Design a link that ties a chair's leg to its folding seat frame, with a 6 mm rivet at each end, 172.2 mm apart, each end turning on a 16 mm washer. Taking the leg end's seating face as datum, the seat-frame end's face lies 8.3 mm lower; when the chair is folded the link also passes over part of the armrest, which stands up to 5 mm above the datum between 65 and 117 mm from the leg hole. A sitter leaning back pushes about 570 N through it end to end, it lives in rain and salt air, and 100,000 are needed each year.

The link has to go up before it can go down. A joggle between 12 and 26 mm from the leg hole lifts it 5.5 mm, over the armrest; a step between 122 and 158 mm then drops it 13.8 mm to the seat frame's face.

That detour sets the thickness. At the start of the step the strip stands 11.3 mm off the line of push, so 570 N bends it with 6.4 N m. In 18 x 4 mm S355 that is about 140 MPa, against 355.

A rib 3 mm high stiffens the straight between the bends. It runs from 33 to 115 mm and stops short of both, so that they form cleanly, and it stands on the side away from the armrest.

At this volume a progressive die ribs, trims and bends the strip, and pierces it last. Both 6.2 mm holes are punched in one stroke after the bends, which would otherwise shift their spacing, and zinc plating follows.

CAD program (FreeCAD, mm):

```python
"""Stepped link. Front right and rear left: the seat frame's limb lies further out than the leg.

The origin is at the leg hole, at mid-thickness: the brief's datum, the seating face there, is at z = -2.
"""

from math import atan2, cos, hypot, radians, sin, tan

import FreeCAD as App
import Part
from FreeCAD import Vector

TUBE_D = 25
LEG_X = 272.5
PIVOT_Z = 177.5
LINK_Z = 450
LIMB_ANGLE = 32
LIMB_TO_LINK = 123
HOLE_D = 6.2
WASHER_D = 16
WASHER_T = 2
LINK_W = 18
LINK_T = 4  # set by the stepped link's offset
LINK_BEND_R = 6
JOGGLE = (12, 26, 5.5)  # from, to and rise: it lifts the stepped link over the arm's tail when folded
STEP = (122, 158)
STEPPED_RIB = (33, 115)
RIB_TOP = 5
RIB_H = 3
TUBE_R = TUBE_D / 2
LIMB_TO_PIVOT = LEG_X / cos(radians(LIMB_ANGLE))
CROSS_Z = PIVOT_Z + LEG_X * tan(radians(LIMB_ANGLE))
SKEW = (TUBE_D + WASHER_T) / 2 / LIMB_TO_PIVOT
LIMB_R = TUBE_R * hypot(1, SKEW) + SKEW * WASHER_D / 2  # from a limb's axis to the face of its washer


def limb_y(length):
    """How far a limb stands behind its leg, at that length from the crossing."""
    return SKEW * length - LIMB_R - WASHER_T / 2


def on_limb(length):
    return Vector(length * cos(radians(LIMB_ANGLE)), 0, CROSS_Z + length * sin(radians(LIMB_ANGLE)))


LIMB_PIN = on_limb(LIMB_TO_LINK)
LEG_PIN = Vector(LEG_X, 0, LINK_Z)
LINK_L = (LEG_PIN - LIMB_PIN).Length
STEPPED_RISE = LIMB_R + limb_y(LIMB_TO_LINK) - TUBE_R
STEPPED_CRANKS = [JOGGLE, (*STEP, STEPPED_RISE - JOGGLE[2])]


def folded_side(cranks, side):
    """The sharp corners of the strip's upper (1) or lower (-1) face: x, z and bend radius."""
    corners, z = [], side * LINK_T / 2
    for start, end, rise in cranks:
        lean = side * LINK_T / 2 * tan(atan2(rise, end - start) / 2)
        radii = (LINK_BEND_R, LINK_BEND_R + LINK_T)
        first, second = radii if side * rise > 0 else radii[::-1]
        corners += [(start - lean, z, first), (end - lean, z + rise, second)]
        z += rise
    return corners


cranks = STEPPED_CRANKS
rib = STEPPED_RIB

upper, lower = (folded_side(cranks, side) for side in (1, -1))
outline = [
    (-LINK_W / 2, LINK_T / 2),
    *[(x, z) for x, z, _ in upper],
    (LINK_L + LINK_W / 2, upper[-1][1]),
    (LINK_L + LINK_W / 2, lower[-1][1]),
    *[(x, z) for x, z, _ in reversed(lower)],
    (-LINK_W / 2, -LINK_T / 2),
]
profile = Part.makePolygon([Vector(x, -LINK_W, z) for x, z in outline + outline[:1]])
strip = Part.Face(profile).extrude(Vector(0, 2 * LINK_W, 0))
for x, z, radius in upper + lower:
    corner = Vector(x, 0, z)
    bend = min(strip.Edges, key=lambda edge: edge.CenterOfMass.distanceToPoint(corner))
    strip = strip.makeFillet(radius, [bend])

# rounded ends and pin holes
r = LINK_W / 2
plan_wire = Part.Wire([
    Part.LineSegment(Vector(0, -r, -TUBE_D), Vector(LINK_L, -r, -TUBE_D)).toShape(),
    Part.Arc(Vector(LINK_L, -r, -TUBE_D), Vector(LINK_L + r, 0, -TUBE_D), Vector(LINK_L, r, -TUBE_D)).toShape(),
    Part.LineSegment(Vector(LINK_L, r, -TUBE_D), Vector(0, r, -TUBE_D)).toShape(),
    Part.Arc(Vector(0, r, -TUBE_D), Vector(-r, 0, -TUBE_D), Vector(0, -r, -TUBE_D)).toShape(),
])
plan = Part.Face(plan_wire).extrude(Vector(0, 0, 2 * TUBE_D))
strip = strip.common(plan)
for x in (0, LINK_L):
    strip = strip.cut(Part.makeCylinder(HOLE_D / 2, 2 * TUBE_D, Vector(x, 0, -TUBE_D)))

# pressed rib: raised above, hollow below
top_r = RIB_TOP / 2
base_r = top_r + RIB_H
rib_z = cranks[0][2] + LINK_T / 2
near = Vector(rib[0] + base_r, 0, rib_z)
far = Vector(rib[1] - base_r, 0, rib_z)
up = Vector(0, 0, 1)
section = Part.makePolygon([
    near + Vector(0, -base_r, 0),
    near + Vector(0, base_r, 0),
    near + Vector(0, top_r, RIB_H),
    near + Vector(0, -top_r, RIB_H),
    near + Vector(0, -base_r, 0),
])
middle = Part.Face(section).extrude(far - near)
near_end = Part.makeCone(base_r, top_r, RIB_H, near, up, 180).rotated(near, up, 90)
far_end = Part.makeCone(base_r, top_r, RIB_H, far, up, 180).rotated(far, up, -90)
bead = middle.multiFuse([near_end, far_end]).removeSplitter()
strip = strip.fuse(bead).cut(bead.translated(Vector(0, 0, -LINK_T)))

result = strip.removeSplitter()
Part.show(result)
```
